Fixed axle for one end of a paint roller cover. Measure from the inner face of the arm that carries it.

- Arm: aluminium, 6 mm thick and 18 mm wide, with a plain 5.1 mm hole. The pin must never work loose or turn.
- End cap, which turns on the pin: plastic bore 6.8 mm, its mouth face 10.5 mm from the arm and its closed end 23.5 mm. The mouth lies in a 12.6 mm recess.
- End play: about 0.5 mm at this end.
- Loads: 50 N across the bore and 100 N along it. The arm can spring out 5 mm, and the pin must stay in the cap.
- At most 3 mm may stand out beyond the arm's outer face.
- Wet paint, daily rinsing.
- 40,000 a year.

At 40,000 a year a pin with three diameters is quicker to head cold from wire than to turn, so I use soft C10C steel, which can also be riveted. The 5 mm shank passes through the arm and is closed over into a head 7.5 mm across and 1.5 mm high, half of what the room allows.

A 12 mm collar, 10 mm long, bears on the arm at one end and takes the cap's thrust at the other, with 0.5 mm of play. The journal is 6.4 mm in diameter and 12 mm long. If the arm springs out 5 mm, about half of it is still in the bore, and its tip stops short of the closed end. In normal rolling, bending at the shank is about 50 × 16 = 0.8 N m, or 65 MPa even without help from the collar. The tip is chamfered to find the bore, and zinc plating keeps off rust.

The model, in FreeCAD:

```python
"""Axle pin. Its shoulder bears on the arm at z = 0. With a tail's length it is the blank, before riveting."""

import FreeCAD as App
import Part
from FreeCAD import Vector

COLLAR_D, COLLAR_L, RIVET_HEAD_D, RIVET_HEAD_H = 12, 10, 7.5, 1.5
JOURNAL_D = 6.4
JOURNAL_L = 12
RIVET_D = 5
BAR_T = 6
tail = None


def rims(solid, z):
    return [
        e
        for e in solid.Edges
        if isinstance(e.Curve, Part.Circle) and abs(e.Curve.Center.z - z) < 1e-6
    ]


collar = Part.makeCylinder(COLLAR_D / 2, COLLAR_L)
collar = collar.makeFillet(0.4, rims(collar, 0) + rims(collar, COLLAR_L))

journal = Part.makeCylinder(JOURNAL_D / 2, JOURNAL_L, Vector(0, 0, COLLAR_L))
journal = journal.makeChamfer(0.8, rims(journal, COLLAR_L + JOURNAL_L))

rivet_l = tail or BAR_T
rivet = Part.makeCylinder(RIVET_D / 2, rivet_l, Vector(0, 0, -rivet_l))

pin = collar.fuse(journal).fuse(rivet)
if not tail:
    head_z = -BAR_T - RIVET_HEAD_H
    head = Part.makeCylinder(RIVET_HEAD_D / 2, RIVET_HEAD_H, Vector(0, 0, head_z))
    head = head.makeFillet(0.8, rims(head, head_z))
    pin = pin.fuse(head)

result = pin
Part.show(result)
```
